At each corner of a stock cart, this part ties an axle bearing to the cart's leg. Use the axle's axis as datum; the floor is 140 mm below. The leg's face is 110 mm to one side and runs from 40 mm below the axis upward. The bearing unit has a 130 mm square flange and four M14 bolts on a 102 mm square, for a 40 mm axle that is raised from below with its wheels on. A small hook that stops the cart from tipping must be carried beside the floor rail, 85 to 110 mm toward the leg and 92 to 104 mm below the axis. A loaded corner weighs 8.6 kN. Every cart has four, so 240 a year.

The load hangs 110 mm from the leg, which makes 8.6 × 0.11 = 0.95 kN m. I let the plate meet the leg from its lower end to 140 mm above the axis, 180 mm in all. In 15 mm S235 that is about 12 MPa of bending. The bearing's centre lies 28 mm off the plate's, which adds about 18 MPa of twist.

From the axis a 44 mm slot opens downward, so the axle goes in with its wheels on. Four M14 threads on the 102 mm square hold the bearing. The top edge slopes down from the leg, where less depth is needed.

At the leg side a tail reaches 110 mm below the axis, to carry the hook. It ends 30 mm above the floor. The outline and slot are laser cut, and the threads are drilled and tapped in a jig.

The model, in FreeCAD:

```python
"""Axle plate."""

import FreeCAD as App
import Part
from FreeCAD import Vector

SIDES = (-1, 1)
AXLE_SLOT = 44
UNIT_HOLES = 102
CART_TUBE = (75, 75, 4)
CART_Y = 882.5
WHEEL_D = 160
WHEEL_Y = 735
FLOOR_RAIL = (60, 50, 10)
AXLE_Z = FLOOR_RAIL[0] + WHEEL_D / 2
AXLE_PLATE_T = 15
AXLE_PLATE_ZS = (30, 280)
CLAW = (32, 25, 12)


def grid(dx, dy, x=0, y=0):
    return [(x + a * dx / 2, y + b * dy / 2) for a in SIDES for b in SIDES]


def outline(*corners):
    points = [Vector(x, y, 0) for x, y in corners]
    return Part.Face(Part.makePolygon(points + points[:1]))


def holes(d, depth, places):
    return [Part.makeCylinder(d / 2, depth, Vector(x, y, 0)) for x, y in places]


def axle_slot(t):
    """Open toward -y, so that the built-up shaft is lifted in."""
    r = AXLE_SLOT / 2
    a, b, c, d = Vector(-r, 0, 0), Vector(-r, -200, 0), Vector(r, -200, 0), Vector(r, 0, 0)
    wire = Part.Wire([
        Part.makeLine(a, b),
        Part.makeLine(b, c),
        Part.makeLine(c, d),
        Part.Arc(d, Vector(0, r, 0), a).toShape(),
    ])
    return Part.Face(wire).extrude(Vector(0, 0, t))


TUBE = CART_TUBE[0]
CART_INSIDE = CART_Y - TUBE / 2

(z0, z1), leg, t = (z - AXLE_Z for z in AXLE_PLATE_ZS), CART_INSIDE - WHEEL_Y, AXLE_PLATE_T
plate = outline(
    (-75, -75), (60, -75), (leg - CLAW[1], z0), (leg, z0), (leg, z1), (60, z1), (-75, 75)
).extrude(Vector(0, 0, t))
plate = plate.cut(axle_slot(t))
for hole in holes(14, t, grid(UNIT_HOLES, UNIT_HOLES)):
    plate = plate.cut(hole)

result = plate
Part.show(result)
```
